- Function: end stop for a slide on a beam. It holds a rubber buffer, 16 diameter with an M6 stud 12 long, that the slide's plate runs into.
- Datum: the beam's top face. Two M6 threads, 28 apart across the beam, go through its 8 mm aluminium wall.
- The slide's plate edge lies between 30 and 46 above the datum.
- Another beam passes overhead at 55.
- Space: 62 across between the rail seats. The beam may end 10 behind the threads.
- Worst push: 2.1 kN, if the drive runs on at peak force.
- Outdoor use.
- Quantity: 120 a year, four on each machine.

A buffer axis 35 above the beam meets the plate's edge and keeps the block low. The block is 44 high, which leaves 11 under the passing beam. It is 46 across and 20 along, so it does not overhang a beam that ends 10 behind the threads.

The push tips the block about its edge, 10 from the screws: 2.1 kN × 35/10 = 7.4 kN, or 3.7 kN on each M6. Steel screws carry that, and so do threads through the full 8 mm wall. Counterbores 7 deep hide the heads and let a 45 long screw reach through that wall.

The buffer's M6 hole is tapped right through between the screws, so a buffer can be fitted from either face.

I mill it from 6061-T6 plate and leave it bare. The upright edges are rounded by 3.

CAD program (FreeCAD, mm):

```python
"""Stop block."""

import FreeCAD as App
import Part
from FreeCAD import Vector

CLEAR = {3: 3.4, 4: 4.5, 5: 5.5, 6: 6.6, 8: 9, 10: 11, 12: 13, 16: 16.5}  # clearance holes
STOP_SIZE = (20, 46, 44)
STOP_BOLTS = 28
BUFFER_Z, STOP_SINK = 35, 7


def make_stop_block():
    length, width, height = STOP_SIZE
    stop = Part.makeBox(length, width, height, Vector(-length / 2, -width / 2, 0))
    stop = stop.makeFillet(3, [e for e in stop.Edges if e.BoundBox.ZLength > height / 2])

    holes = []
    for s in (-1, 1):
        y = s * STOP_BOLTS / 2
        holes.append(Part.makeCylinder(CLEAR[6] / 2, height + 2, Vector(0, y, -1)))
        holes.append(Part.makeCylinder(11 / 2, STOP_SINK + 1, Vector(0, y, height - STOP_SINK)))
    holes.append(Part.makeCylinder(6 / 2, length + 2, Vector(-length / 2 - 1, 0, BUFFER_Z), Vector(1, 0, 0)))

    for hole in holes:
        stop = stop.cut(hole)
    return stop.removeSplitter()


result = make_stop_block()
Part.show(result)
```
